Below the mouth of an oven's chamber, this panel closes the cabinet's front and ties a control housing to it. The datum is the top of the cabinet's base, on the centreline. The chamber's underside is at 108.5 mm and reaches 200 °C. Its flange, behind a 12 mm insulating board, has M4 threads 114 mm to either side at 92.5 mm, which move sideways by up to 0.4 mm as it heats. The housing in front has M4 threads 110 mm to either side at 20 mm, reached from behind. The hood above ends at 105 mm. The side walls' front flanges come to 207 mm from the middle, and their bottom flanges, which lie on the base, to 202 mm. An M5 earth stud is welded to the panel's back, 70 mm right of the middle as seen from the front, at 49 mm. The panel carries no more than a push on the housing. One per oven, 400 a year.

This is a cover strip with two sets of screws, so it can be thin: 1.2 mm DC01, laser-cut and folded once.

The face is 413 mm wide and 104.5 mm high. That leaves 0.5 mm to each side flange and to the hood, and 4 mm to the hot chamber. Its lower edge turns back by 20 mm, which stiffens the face against a push on the housing. The turned edge is only 402 mm wide, so it passes between the side walls' bottom flanges with 1 mm at each end.

The upper holes are 6 mm for M4 screws; their 1 mm of play all round takes the flange's 0.4 mm of movement. The lower holes only clamp cool sheet, and are 5 mm. It is powder-coated after the earth stud is welded on; the stud and the seat of its washer are masked, so that the earth lead meets bare metal.

The part in OpenSCAD (millimetres):

```openscad
// Apron.

$fn = 96;

SHEET = 1.2;
BEND = 2 * SHEET;  // outside radius
GAP = 0.5;  // between the edges of panels
WIDTH = 454;
HALF = WIDTH / 2;
FOOT_H = 20;
BASE_H = 126;
SEAM_Z = FOOT_H + BASE_H;
AXIS_Z = 410;  // the chamber's axis, above the bench
SEAT_FLANGE = 25;
BACK_FLANGE = 20;
WELD_FLANGE = 20;
CLEAR_4 = 5;
APRON_Z = 251;
CONSOLE_H = 157;
LEDGE_SCREWS = [for (y = [-110, 110]) [y, CONSOLE_H - 11]];
MOUTH = 171.5;
MOUTH_HOLE = 6;
APRON_SCREWS = [for (y = [-114, 114]) [y, -MOUTH]];

APRON_H = APRON_Z - SEAM_Z - GAP;
eps = 0.01;

// Section of the sheet: a flange along -x and a web up y, with a round bend between them.
module fold(t, flange, height) {
    step = 360 / $fn;
    centre = [-2 * t, 2 * t];
    polygon(concat(
        [[-flange, 0]],
        [for (a = [-90 : step : 0]) centre + 2 * t * [cos(a), sin(a)]],
        [[0, height], [-t, height]],
        [for (a = [0 : -step : -90]) centre + t * [cos(a), sin(a)]],
        [[-flange, t]]
    ));
}

// Round holes through the web, at [y, z].
module pierce(points, d) {
    rotate([90, 0, 90])
        for (p = points)
            translate([p[0], p[1], -SHEET - eps])
                cylinder(d = d, h = SHEET + 2 * eps);
}

function lowered(points, by) = [for (p = points) [p[0], p[1] - by]];

difference() {
    union() {
        rotate([90, 0, 0])
            linear_extrude(2 * (HALF - SEAT_FLANGE - 1), center = true)
                fold(SHEET, BACK_FLANGE, APRON_H);
        translate([-SHEET, -(HALF - WELD_FLANGE - GAP), 2 * BEND])
            cube([SHEET, 2 * (HALF - WELD_FLANGE - GAP), APRON_H - 2 * BEND]);
    }
    pierce(lowered(APRON_SCREWS, SEAM_Z - AXIS_Z), MOUTH_HOLE);
    pierce(lowered(LEDGE_SCREWS, BASE_H), CLEAR_4);
}
```
